- Leads water into a ducted thruster and clamps its front bearing.
- Datum: duct axis, z = 0 at the bearing's flange, z upstream.
- Housing: 180 mm bore, end face at z = 9.5, 185 mm outside. The waterway is 117 mm.
- Six steel bushes on a 165 mm circle at 0, 54, 126, 180, 234 and 306°: 6 mm across, 27 mm long, with a foot 9 mm across and 1.5 mm thick at z = 0. M4 cap screws bear on them.
- A 3 mm dowel at 90° stands 4 mm above z = 0.
- Room upstream: to z = 40.
- Water enters from all sides at 87 l/s. Allow 608 N of forward pull.
- Must come off by hand after years in sea water at 0 to 30 °C, and be light.
- 150 a year.

At 150 a year a mould isn't worth buying for this ring, so I turn it from acetal, which doesn't corrode. Static inflow comes round the lip, so the bore opens through a 23 mm bell radius. An 8 mm nose and a 60 mm flank lead on, each tangent to the next. The crest is at z = 35.5.

Acetal grows with water and warmth. The spigot is therefore 179 mm in the 180 mm bore, and the dowel's hole is 3.6 mm. The shoulder stands 0.1 mm off the housing, so that the ring seats on the bearing.

The bushes press into 5.94 mm holes and take the preload, so creep can't loosen the screws. The heads sink into 8.5 mm counterbores. Stepped pockets from behind, up to 30 mm deep, remove mass and leave about 2.5 mm of wall or more toward the water. Ribs 12 mm wide remain round screws and dowel.

The model, in build123d:

```python
"""Inlet ring."""

from itertools import pairwise
from math import asin, cos, degrees, radians, sin
from build123d import *

DUCT_D, BORE_D, DUCT_L = 185, 117, 150
HOUSING_L, INLET_L = 100, 26  # lengths along the flow
OUTLET_L = DUCT_L - HOUSING_L - INLET_L
LEAD_IN, EDGE = 0.5, 0.3
SLIP = 0.1
PLASTIC_SLIP = 0.2
PLASTIC_PRESS = 0.06
TOP = 90
SEAT_D = 180
ROOM_L = 57
END_RING_L = 10
DOWEL_IN = 6
RING_PCD = 165
RING_CBORE_D = 8.5
RING_ANGLES = (0, 54, 126, 180, 234, 306)
BELL_R, NOSE_R, FLANK_R = 23, 8, 60
INLET_SCREW_L = 35
RING_THREAD = 6
BUSH_D = 6
BUSH_FOOT_D = 9
BUSH_FOOT_T = 1.5
SPIGOT_PLAY, RING_DOWEL_CLEAR = 1, 3.6  # room for the acetal to grow with water and warmth, so that the rings come off by hand
INLET_POCKETS = ((124, 174, 13), (133, 174, 25), (148, 171, 30))
POCKET_RIB = 12
POCKET_R = 5.5
FLANGE_T = 2
SPIGOT_L = (HOUSING_L - ROOM_L) / 2 - END_RING_L - FLANGE_T


def polar(r, angle, z=0):
    return Vector(r * cos(radians(angle)), r * sin(radians(angle)), z)


def sector(inner_d, outer_d, middle, arc):
    with BuildSketch() as sketch:
        with BuildLine():
            inner = CenterArc((0, 0), inner_d / 2, middle - arc / 2, arc)
            outer = CenterArc((0, 0), outer_d / 2, middle - arc / 2, arc)
            Line(inner @ 0, outer @ 0)
            Line(inner @ 1, outer @ 1)
        make_face()
    return sketch.sketch


def inlet_section():
    """A bell mouth, a small nose and a long flank, each tangent to the next."""
    bore, outer, spigot, crest = BORE_D / 2, DUCT_D / 2, (SEAT_D - SPIGOT_PLAY) / 2, SPIGOT_L + INLET_L
    nose_arc = degrees(asin((FLANK_R - outer + bore + BELL_R) / (FLANK_R - NOSE_R)))
    with BuildSketch(Plane.XZ) as section:
        with BuildLine():
            bell = JernArc((bore, crest - BELL_R), (0, 1), BELL_R, -90)
            nose = JernArc(bell @ 1, bell % 1, NOSE_R, -nose_arc)
            flank = JernArc(nose @ 1, nose % 1, FLANK_R, nose_arc - 90)
            Polyline(flank @ 1, (outer, SPIGOT_L + SLIP + EDGE), (outer - EDGE, SPIGOT_L + SLIP), (spigot, SPIGOT_L + SLIP), (spigot, LEAD_IN),
                     (spigot - LEAD_IN, 0), (bore + EDGE, 0), (bore, EDGE), bell @ 0)
        make_face()
    return section.sketch


def pocket_arcs():
    """Start and sweep of each pocket, between the ribs that carry screws and dowel."""
    return [(a, b - a) for a, b in pairwise(sorted((*RING_ANGLES, TOP, 360)))]


def pocket_outline(inner_d, outer_d, arc, inset=0):
    with BuildSketch() as outline:
        add(sector(inner_d + 2 * inset, outer_d - 2 * inset, arc / 2, arc))
        with Locations(Rot(Z=0), Rot(Z=arc)):
            Rectangle(DUCT_D, POCKET_RIB + 2 * inset, align=(Align.MIN, Align.CENTER), mode=Mode.SUBTRACT)
        fillet(outline.vertices(), POCKET_R - inset)
    return outline.sketch


def screw_seat(screw_length):
    return screw_length - RING_THREAD - FLANGE_T


section = inlet_section()
pockets = INLET_POCKETS
screw_length = INLET_SCREW_L
scalloped = False

with BuildPart() as ring:
    revolve(section, Axis.Z)
    for inner_d, outer_d, depth in pockets:
        extrude([pocket_outline(inner_d, outer_d, arc).face().rotate(Axis.Z, start) for start, arc in pocket_arcs()], depth, dir=(0, 0, 1), mode=Mode.SUBTRACT)
    with Locations(*[polar(RING_PCD / 2, angle, screw_seat(screw_length)) for angle in RING_ANGLES]):
        CounterBoreHole((BUSH_D - PLASTIC_PRESS) / 2, RING_CBORE_D / 2, 0)
    with Locations(*[polar(RING_PCD / 2, angle) for angle in RING_ANGLES]):
        Hole((BUSH_FOOT_D + PLASTIC_SLIP) / 2, BUSH_FOOT_T)
    if scalloped:  # the counterbores run out through the steep flank
        with Locations(*[Location(polar(RING_PCD / 2, angle, screw_seat(screw_length)), angle) for angle in RING_ANGLES]):
            Box(DUCT_D - RING_PCD, RING_CBORE_D, OUTLET_L, align=(Align.MIN, Align.CENTER, Align.MIN), mode=Mode.SUBTRACT)
    with Locations(polar(RING_PCD / 2, TOP)):
        Hole(RING_DOWEL_CLEAR / 2, DOWEL_IN)

result = ring.part
```
